We need the magnetic core for a 250 kHz isolating transformer, in two equal halves that close over a wound bobbin from both ends; 24,000 halves a year.

The bobbin's tube has a bore of 22.4 at its middle, opening to 22.9 at its ends. It is 43.8 long over the flanges, and the flanges are 43.3 across. The windings' ends leave at right angles to the axis, on one side, through a gap at least 32 wide. A second transformer stands on the same axis at 65 centres, so two halves together may be no longer than 64.

The primary has 10 turns and sees a 400 V square wave. Its magnetising inductance should be about 80 µH. Forced air cools the core, and it is glued to the bobbin.

For 250 kHz I take MnZn ferrite, pressed and fired. The bobbin suits the standard ETD59 shape, so I keep to it: 59.8 x 21.65 and 31 high per half, 62 for the pair.

The round leg is 21.6 across, 0.4 clear of the bore all round, with 366 mm² of section. Flux is 400 / (4 × 250,000 × 10 × 0.000366) = 0.11 T. The two outer legs add up to the same 366 mm², and the two sides of the 8.5 mm back have 2 × 8.5 × 21.65 = 368 mm², so no place saturates first.

The winding space is 44.7 across and 22.5 deep, which clears the flanges by 0.7 and 0.6. The core is narrower than this space, so it is open at two sides, about 39 wide, for the windings' ends.

The depth is the ETD59's own nominal, and it needs the 0.6: fired ferrite varies by about 2%, which is 0.45 on this depth and leaves 0.15. A space 22 deep would clear the flanges by only 0.1, and a half could meet its flange 0.3 before the outer legs close.

The outer legs are ground in one plane. The middle leg is ground 0.3 lower, giving a 0.6 gap: 1.257e-6 × 10² × 0.000366 / 0.0006 = 77 µH, and fringing adds a little.

The part in build123d (millimetres):

```python
"""Transformer core. Half of an ETD59 (IEC 62317-6); z = 0 is the ground face. The gap in the middle leg sets 80 uH of magnetising inductance."""

from build123d import *

ETD_HALF, ETD_WINDOW, ETD_LEG, CORE_GAP = 31, 22.5, 21.6, 0.6


def block(x0, x1, y0, y1, z0, z1, mode=Mode.ADD):
    with Locations(((x0 + x1) / 2, (y0 + y1) / 2, (z0 + z1) / 2)):
        Box(abs(x1 - x0), abs(y1 - y0), abs(z1 - z0), mode=mode)


def pegs(d, start, end, places=((0, 0),), plane=Plane.XY, mode=Mode.ADD):
    """Cylinders square to a plane, from one height over it to another."""
    with Locations(*[plane.location * Pos(x, y, (start + end) / 2) for x, y in places]):
        Cylinder(d / 2, abs(end - start), mode=mode)


def holes(d, start, end, places=((0, 0),), plane=Plane.XY):
    pegs(d, start, end, places, plane, Mode.SUBTRACT)


with BuildPart() as core:
    block(-29.9, 29.9, -10.825, 10.825, 0, ETD_HALF)
    holes(44.7, 0, ETD_WINDOW)
    pegs(ETD_LEG, CORE_GAP / 2, ETD_WINDOW)

result = core.part
```
